A table-top robot has a round base of stacked decks. This is the uppermost one, and the robot's torso stands on it. Positions are from the base's axis, with the front at -y.

- Below: four 12.7 mm pillars, M4 screws from above, at (±55, 25) and (±55, -85).
- Above: the torso post, 40 x 20 mm, two M5 screws from below at (±10, -30).
- The base's lid, 2.5 mm ABS, lies flat on this deck. It is open only at the screws and, for post and cables, in a 90 mm hole about (0, -30).
- Six M4 screws come from above and need threads here: (±32, -118), (±32, -102), (±40, 48).
- Four guides for the outer skin hang below on M3 screws from underneath, on a 122 mm radius at 45° to the axes. They step against a round edge of 130 mm radius.
- Two cable grommets for a 20 mm hole in a 3 mm panel, at (±15, -4).
- Two warm converters, 50 x 44 mm, lie below at (±82, -30).
- Load: 4 kg, and 4.3 N m fore and aft when a visitor pulls a raised hand.
- Dry rooms; keep it light. 30 a year.

Everything here is a hole pattern in one plane, so a flat laser-cut plate does it with no tool. I use 3 mm 5052 aluminium, which is also the panel that the grommets fit.

The pillars stand 110 mm apart fore and aft, with the post midway. The 4.3 N m becomes 39 N at each pair of pillars, and the 4 kg adds 20 N to one of them: 59 N x 45 mm = 2.7 N m at the post's edge. If only the post's 40 mm width carried it, the stress would be about 43 MPa, against a yield near 190.

That leaves metal to remove. Two windows of 42 x 110 mm lie over the converters; a third, 100 x 44 mm, is at the back. Together they save about 110 g, and the rim stays at least 10 mm wide. The lid closes all three, so they let no warm air out. The converters can do without: the robot's 64 Wh battery lasts 3 hours, which is 21 W on average, and if a tenth of that is lost in them, skin and lid have 2 W to shed.

The six M4 threads are press nuts in 5.4 mm holes, because a loose nut there can't be reached from below once the base is closed. The guides' lightly loaded M3 screws go into threads in the plate itself.

The part in CadQuery (millimetres):

```python
"""Top deck."""

import math
import cadquery as cq

THICK = 3.04
CLEAR = {2: 2.4, 3: 3.4, 4: 4.5, 5: 5.5}  # clearance holes by thread
CLINCH = {3: (4.2, 6.3, 1.5), 4: (5.4, 7.9, 2)}  # press nuts: shank, body, height
TOP_R = 130
TORSO_Y = -30  # the torso stands forward of the drum's middle
UPPER_PILLARS = [(x, TORSO_Y + y) for x in (-55, 55) for y in (-55, 55)]
GROMMET = (15, 20, 25, 2)
TOP_WINDOWS = [(-90, 0, 42, 110), (90, 0, 42, 110), (0, 88, 100, 44)]
LOOM_WAY = (15, 26)  # from the torso's axis
GUIDE_ANGLES = (-135, -45, 45, 135)
GUIDE_SCREW_R = 122
TRAY_BRACKET_X = 32
RING_FRONT_SCREWS = [(x, y) for x in (-TRAY_BRACKET_X, TRAY_BRACKET_X) for y in (-88, -72)]
RING_REAR_SCREWS = [(-40, 78), (40, 78)]
POST_SCREWS = [(-10, 0), (10, 0)]


def pair(x, y):
    """A spot on the right and its twin on the left."""
    return [(-x, y), (x, y)]


def round_drum(r, angle):
    """The point at r from the drum's axis, that many degrees to the left of the front."""
    return r * math.sin(math.radians(angle)), -r * math.cos(math.radians(angle))


GUIDE_SPOTS = [round_drum(GUIDE_SCREW_R, angle) for angle in GUIDE_ANGLES]
RING_SPOTS = [(x, TORSO_Y + y) for x, y in RING_FRONT_SCREWS + RING_REAR_SCREWS]
LOOM_SPOTS = pair(LOOM_WAY[0], TORSO_Y + LOOM_WAY[1])


def windows(body, sizes):
    """Lighten the deck."""
    for x, y, wide, deep in sizes:
        window = (
            cq.Workplane("XY")
            .center(x, y)
            .rect(wide, deep)
            .extrude(THICK)
            .edges("|Z")
            .fillet(12)
        )
        body = body.cut(window)
    return body


deck = (
    cq.Workplane("XY")
    .circle(TOP_R)
    .extrude(THICK)
    .faces(">Z")
    .workplane(origin=(0, 0, 0))
    .pushPoints(UPPER_PILLARS)
    .hole(CLEAR[4])
    .pushPoints(RING_SPOTS)
    .hole(CLINCH[4][0])
    .pushPoints([(x, TORSO_Y + y) for x, y in POST_SCREWS])
    .hole(CLEAR[5])
    .pushPoints(LOOM_SPOTS)
    .hole(GROMMET[1])
    .pushPoints(GUIDE_SPOTS)
    .hole(3)  # tapped M3
)

result = windows(deck, TOP_WINDOWS)
```
